Small gear for the door drive of a delivery robot. It turns an acetal rack, which is part of an internal ring of 356 teeth, module 1, 20° pressure angle, 7 mm wide; the distance between the two axes is 167.85.

The gear also serves as the slipping member of a safety clutch. It sits on a stainless sleeve of 8.95 mm, pressed by 205 N between a flat stainless shoulder, 16 across, and a steel disc spring, and must slip at 0.45 N m so that a trapped hand isn't hurt. Until then it turns with the sleeve, at up to 105 rpm. For service, motor and gear come out together through a 24 mm hole. 2,000 a year, dry indoor use.

The ring's pitch radius is 178. Twenty teeth of module 1 have a pitch radius of 10, which leaves 0.15 of the given distance as play; a 21st tooth would jam. The tips then measure 22 across and pass the 24 mm hole.

Since the gear's end faces are also friction faces, I choose free-cutting brass C360: it rubs on the stainless shoulder without seizing and machines quickly. The blank is faced and reamed from bar, and the teeth are hobbed on that bore, so teeth and bore share one axis.

At 8 mm the gear is 1 mm wider than the rack, so the rack stays covered if their heights differ by half a millimetre. The 9 mm bore leaves 4.25 mm of metal under the teeth.

At the slip torque a tooth carries 0.45 N m / 10 mm = 45 N, about 20 MPa at its root. The teeth are thinned by 0.15 for backlash.

The part in CadQuery (millimetres):

```python
"""Pinion."""

from math import acos, cos, degrees, pi, radians, sin, tan
import cadquery as cq


def polar(r, angle):
    return r * cos(radians(angle)), r * sin(radians(angle))


MODULE = 1
PINION_TEETH = 20
BACKLASH = 0.3
PINION_FACE = 8
SLEEVE_D = 9


def flank(teeth, r, thickness):
    """Half the angle of a 20 degree involute tooth at radius r."""
    involute = lambda a: tan(a) - a
    pitch = MODULE * teeth / 2
    return degrees(thickness / 2 / pitch + involute(radians(20)) - involute(acos(min(pitch * cos(radians(20)) / r, 1))))


pitch = MODULE * PINION_TEETH / 2
root, base, tip = pitch - 1.25 * MODULE, pitch * cos(radians(20)), pitch + MODULE
step = 360 / PINION_TEETH
at = lambda r, k, s: polar(r, k * step + s * flank(PINION_TEETH, r, pi * MODULE / 2 - BACKLASH / 2))

profile = cq.Workplane("XY").moveTo(*at(root, 0, -1))
for k in range(PINION_TEETH):
    if k > 0:
        profile = profile.lineTo(*at(root, k, -1))
    profile = (
        profile.lineTo(*at(base, k, -1))
        .threePointArc(at((base + tip) / 2, k, -1), at(tip, k, -1))
        .lineTo(*at(tip, k, 1))
        .threePointArc(at((base + tip) / 2, k, 1), at(base, k, 1))
        .lineTo(*at(root, k, 1))
    )

pinion = profile.close().extrude(PINION_FACE)
pinion = pinion.faces(">Z").workplane(origin=(0, 0, PINION_FACE)).hole(SLEEVE_D)

result = pinion
```
